- Must give 55 N of thrust at 4,500 rpm from 0.4 N m (0.6 N m peak), in a small underwater vehicle that tows.
- Runs in a duct of 65.6 mm bore, ahead of seven fixed vanes. Clockwise seen from astern.
- Datum: propeller mid-plane, plus forward. Shaft 5.97 mm. A loose cross pin, 2 mm by 16 long, passes through the shaft at +6.5. A washer behind the propeller has its front face at -9.3.
- Fixed hubs, 22 mm across, face it at +10 and -10.5.
- Fresh and sea water with some grit. Must come off with hand tools.
- 5 a year.

Twisted blades in batches of five suit sintering: PA12, no tooling, the bore reamed to 6 mm and the surface sealed.

The tips are cut square at 64 mm, so they follow the duct with 0.8 mm to spare. A jet through the area between hub and tip needs about √(55 / (1,000 x 0.0028)) = 4.4 m/s. A pitch of 80 mm at 75 turns a second would advance 6 m/s, which leaves room for slip. Five blades against seven vanes never line up in pairs.

Chords grow from root to tip while thickness falls. One blade's 11 N, about 13 mm out from the hub, gives some 9 MPa at the root.

The hub is 18 mm long. A slot open to the front drops over the pin and keeps it from sliding out. At peak torque each half of the pin presses with 55 N on 10 mm² of nylon, 5.5 MPa.

CAD program (CadQuery, mm):

```python
"""Propeller. Right-handed, with square tips that follow the duct."""

import math
import cadquery as cq

PROPELLER_X = 45
SHAFT_D = 6
DRIVE_PIN_D = 2
DRIVE_PINS_X = (51.5, 204)
PROPELLER_D, PROPELLER_PITCH, PROPELLER_BLADES, PROPELLER_HUB_R, PROPELLER_HUB_L = 64, 80, 5, 11, 18
BLADE_SECTIONS = [(8, 18, 3.6), (16, 21, 3), (24, 25, 2.5), (33, 28, 2)]  # radius, chord, thickness
TRAILING_EDGE = 1


def foil(chord, thick, ahead):
    """A symmetric NACA four-digit section with a blunt trailing edge; its leading edge lies at x = ahead."""
    shape = lambda u: 5 * (0.2969 * u**0.5 - 0.126 * u - 0.3516 * u**2 + 0.2843 * u**3 - 0.1036 * u**4)
    side = [(ahead - chord * u, (thick - 0.3 * TRAILING_EDGE) * shape(u) + u * TRAILING_EDGE / 2) for u in (1, 0.75, 0.5, 0.3, 0.15, 0.06, 0.015)]
    return cq.Workplane("XY").spline([(x, -y) for x, y in side] + [(ahead, 0)] + side[::-1]).close().val()


def pitched(r):
    return cq.Location((0, 0, r)) * cq.Location((0, 0, 0), (0, 0, 1), -math.degrees(math.atan2(math.tau * r, PROPELLER_PITCH)))


blade = cq.Workplane(obj=cq.Solid.makeLoft([foil(chord, thick, chord / 2).moved(pitched(r)) for r, chord, thick in BLADE_SECTIONS]))

propeller = cq.Workplane("YZ").circle(PROPELLER_HUB_R).extrude(PROPELLER_HUB_L / 2, both=True)
for k in range(PROPELLER_BLADES):
    propeller = propeller.union(blade.rotate((0, 0, 0), (1, 0, 0), k * 360 / PROPELLER_BLADES))
propeller = propeller.intersect(cq.Workplane("YZ").circle(PROPELLER_D / 2).extrude(PROPELLER_HUB_L, both=True))
propeller = propeller.cut(cq.Workplane("YZ").circle(SHAFT_D / 2).extrude(PROPELLER_HUB_L, both=True))

slot_x = DRIVE_PINS_X[0] - PROPELLER_X - DRIVE_PIN_D / 2
propeller = propeller.cut(cq.Workplane("YZ", origin=(slot_x, 0, 0)).rect(2.2, 17).extrude(PROPELLER_HUB_L - slot_x))  # for the drive pin

result = propeller
```
